- Carries current from an LR44 cell to a soldered lead in a vibrating toy: 80 mA running, 155 mA at the start.
- Two per toy, one on each face of the cell, so 1,000,000 a year.
- Measured from the cell's centre, in mm: the cell is 11.6 across and 5.0 to 5.4 thick, standing on edge. It is pushed in from below.
- The housing's side wall stands 3.57 from the cell's mid-plane. Against it are two facing slots, 6.8 from end to end and about 0.27 wide, open at the top, from 2.35 below the centre to 1.45 above.
- Free room: 11.9 lengthwise, and up to 5.55 above the centre.
- The lead is 0.5 thick and comes from the toy's front, above the slots.
- Shaking pulls at the 2 g cell with 0.19 N; contact must never break.

Only 0.87 mm lies between wall and cell, so the spring has to be flat strip. I stamp it from hard 301 stainless, 0.2 thick, and nickel plate it for soldering.

A leaf 2.8 wide hangs from a bridge between two arms. Its tip bends 42° back towards the wall, so the rising cell slides over it and can't catch its end. Its 4.6 mm straight length, with the give of bridge and arms, yields an estimated 2.8 N/mm. Set 0.47 mm further in when free, it presses with 1.3 N on the thickest cell and 0.75 N on the thinnest. Two contacts at a friction of 0.3 then hold 2 × 0.75 × 0.3 = 0.45 N, more than twice the shaking.

The program draws the leaf free, as it is stamped, with a bend of 13.4° at its root. At 7.9° it would only touch the thickest cell without force, and stand 0.2 mm clear of each face of the thinnest. The further 5.5° set the leaf in by the 0.47 mm.

The arms drop into the slots, and a barb on each bites about 0.2 mm into the slot's end. A tag at each end of the bridge turns in 30° to make room for solder behind it. With a tag at both ends, one piece fits either face of the cell.

The part in CadQuery (millimetres):

```python
"""Contact. Lies on XY with its feet on the X axis; the leaf and the tags rise toward +Z. The front tag takes the lead, so one piece serves both sides.
In the toy Y points up and +Z to the cell; the origin lies 2.35 below the cell's centre and 3.55 from its mid-plane.
The leaf is drawn free; a cell of 5.4 presses it back by 0.47."""

import math
import cadquery as cq

PLAY = 0.1  # on each side of a moulded fit
CELL_H = 5.4
STRIP, BEND_R = 0.2, 0.8
CONTACT_W = 6.6
CONTACT_H = 7.8
CONTACT_LEAD = 0.3
CONTACT_Y = 3.55  # its back
BRIDGE, BEND_LAND = 1.4, 0.2
LEAF_W, LEAF_GAP, LEAF_L, LEAF_TIP, TIP_ANGLE = 2.8, 0.5, 4.6, 0.8, 42
SLIT_R, TAG_R = 0.15, 0.2
TAG_L, TAG_ANGLE, TAG_HOLE_D, TAG_HOLE_AT = 1.9, 30, 0.6, 1.25  # turned in, so that the joint lies 0.8 off the wall and 1.2 off the cell
BARB, BARB_Z, BARB_L = 0.35, 2.6, 1.2  # each bites 0.2 into the end of its slot
LEAF_PRELOAD = 5.5  # degrees at the leaf's root, beyond the bend at which it would only touch a cell of 5.4
LEAF_ANGLE = math.degrees(math.asin((CONTACT_Y - STRIP - CELL_H / 2) / (LEAF_L + BEND_LAND / 2))) + LEAF_PRELOAD


def way(angle):
    return cq.Vector(math.cos(math.radians(angle)), math.sin(math.radians(angle)))


def bend(before, after):
    """The step (along, up) that the middle of the strip takes through a bend from one slope to another."""
    middle = BEND_R + STRIP / 2
    return (way(before) + way(after)) * (middle * math.tan(math.radians(abs(after - before) / 2)))


def contact_outline():
    """Half of the contact's flat frame (across, up), from the leaf's root round one arm and a tag's root to the bridge's top."""
    edge, inner, under = CONTACT_W / 2, LEAF_W / 2 + LEAF_GAP, CONTACT_H - BRIDGE
    slit = [(LEAF_W / 2, under - BEND_LAND), (LEAF_W / 2, under), (inner, under), (inner, 0)]
    barb = [(edge, BARB_Z - BARB_L), (edge + BARB, BARB_Z), (edge, BARB_Z + BARB)]
    return [*slit, (edge - CONTACT_LEAD, 0), (edge, CONTACT_LEAD), *barb, (edge, under), (edge + BEND_LAND, under), (edge + BEND_LAND, CONTACT_H)]


def contact_tag():
    """The tag at +X."""
    root = cq.Vector(CONTACT_W / 2 + BEND_LAND, CONTACT_H - BRIDGE / 2, STRIP / 2)
    knee = bend(0, TAG_ANGLE)
    path = cq.Workplane("XZ", origin=root).threePointArc(bend(0, TAG_ANGLE / 2), knee)
    neck = cq.Workplane("YZ", origin=root).rect(BRIDGE, STRIP).sweep(path)
    eye = (
        cq.Workplane("XY")
        .box(TAG_L, BRIDGE, STRIP, centered=(False, True, True))
        .edges("|Z and >X")
        .fillet(TAG_R)
        .faces(">Z")
        .workplane(origin=(TAG_HOLE_AT, 0, 0))
        .hole(TAG_HOLE_D)
        .rotate((0, 0, 0), (0, 1, 0), -TAG_ANGLE)
        .translate(root + cq.Vector(knee.x, 0, knee.y))
    )
    return neck.union(eye)


half = contact_outline()
under = CONTACT_H - BRIDGE
reach = CONTACT_W / 2 + PLAY
frame = (
    cq.Workplane("XY")
    .polyline([*half, *[(-u, v) for u, v in half[::-1]]])
    .close()
    .extrude(STRIP)
    .edges("|Z")
    .edges(cq.selectors.BoxSelector((-reach, under - PLAY, 0), (reach, under + PLAY, STRIP)))
    .fillet(SLIT_R)
)

root = (0, half[0][1], STRIP / 2)
knee = bend(0, LEAF_ANGLE)
crest = knee + way(LEAF_ANGLE) * LEAF_L
down = LEAF_ANGLE - TIP_ANGLE
toe = crest + bend(LEAF_ANGLE, down)
path = (
    cq.Workplane(cq.Plane(origin=root, xDir=(0, -1, 0), normal=(-1, 0, 0)))
    .threePointArc(bend(0, LEAF_ANGLE / 2), knee)
    .polarLine(LEAF_L, LEAF_ANGLE)
    .threePointArc(crest + bend(LEAF_ANGLE, LEAF_ANGLE - TIP_ANGLE / 2), toe)
    .polarLine(LEAF_TIP, down)
)
leaf = cq.Workplane("XZ", origin=root).rect(LEAF_W, STRIP).sweep(path)

tag = contact_tag()
result = frame.union(leaf).union(tag).union(tag.mirror("YZ"))
```
